The lower edge of a robot's thin front cover must be tied down against kicks of about 50 N, with no screw showing in front. Below it is a flat carrier plate, 6 mm thick, through which an M4 × 12 screw comes up from underneath; its axis and the plate's upper face are the datum. The cover's inner face is 21.2 mm ahead of the screw at 33 mm height and leans back 14° towards its hem at 10 mm. Across, it is bowed to a radius of about 700 mm. A rubber bumper lies between: it comes to within 11 mm of the screw and is 9.5 mm high. The cover comes off forward for service, after the plate has been let down with its bumper. 600 a year.

The rubber is in the way of a straight block, so this one stands behind it and reaches over it. The foot is 16 mm deep and 24 mm wide, 3 mm clear of the rubber. From 12 mm height, 2.5 mm above the rubber, the block juts forward to the cover and ends at 33 mm.

Its front follows the cover's lean and bow, so the adhesive layer stays even over some 500 mm². A 50 N kick puts only 0.1 MPa on it. The rear slopes from the foot to the head, which saves material.

Across 24 mm the bow is only 0.1 mm deep, so the block is nearly a straight profile. A mould could part flat at mid-width, with a side core for the hole; milling, with the bow left to the adhesive, would take two set-ups. At 600 a year printing in PA12 powder needs neither. The foot has a 5 mm hole, 10 mm deep, for a metal M4 insert, because the screw is undone at every service and would wear a thread in plastic.

The part in CadQuery (millimetres):

```python
"""Skirt block. Stands on the bumper's carrier behind the hem; its z = 0 is its foot, and -y the front."""

import math
import cadquery as cq

BOW = 700
WALL = 3
HEM_Z, TUCK_Z, TUCK = 46, 72, 14  # the skirts lean in below TUCK_Z
CARRIER_Z = 30
CARRIER_T = 6
SKIRT_BLOCK_IN = 25


def hull(inset=0):
    """The body's bowed front below the knee, tucked in at its hem."""
    knee = TUCK_Z + inset * math.tan(math.radians(TUCK / 2))
    height = knee - HEM_Z + 20
    radius = BOW - inset
    low = radius - height * math.tan(math.radians(TUCK))
    return cq.Workplane(obj=cq.Solid.makeCone(low, radius, height, pnt=cq.Vector(0, BOW, knee - height)))


foot = CARRIER_Z + CARRIER_T
block = (
    cq.Workplane("YZ")
    .polyline([
        (8, 0),
        (8, 12),
        (-12, TUCK_Z - foot - 3),
        (-SKIRT_BLOCK_IN, TUCK_Z - foot - 3),
        (-SKIRT_BLOCK_IN, HEM_Z - foot + 2),
        (-8, HEM_Z - foot + 2),
        (-8, 0),
    ])
    .close()
    .extrude(12, both=True)
    .intersect(hull(WALL).translate((0, -SKIRT_BLOCK_IN, -foot)))
    .cut(cq.Workplane("XY").circle(5 / 2).extrude(10))
)

result = block
```
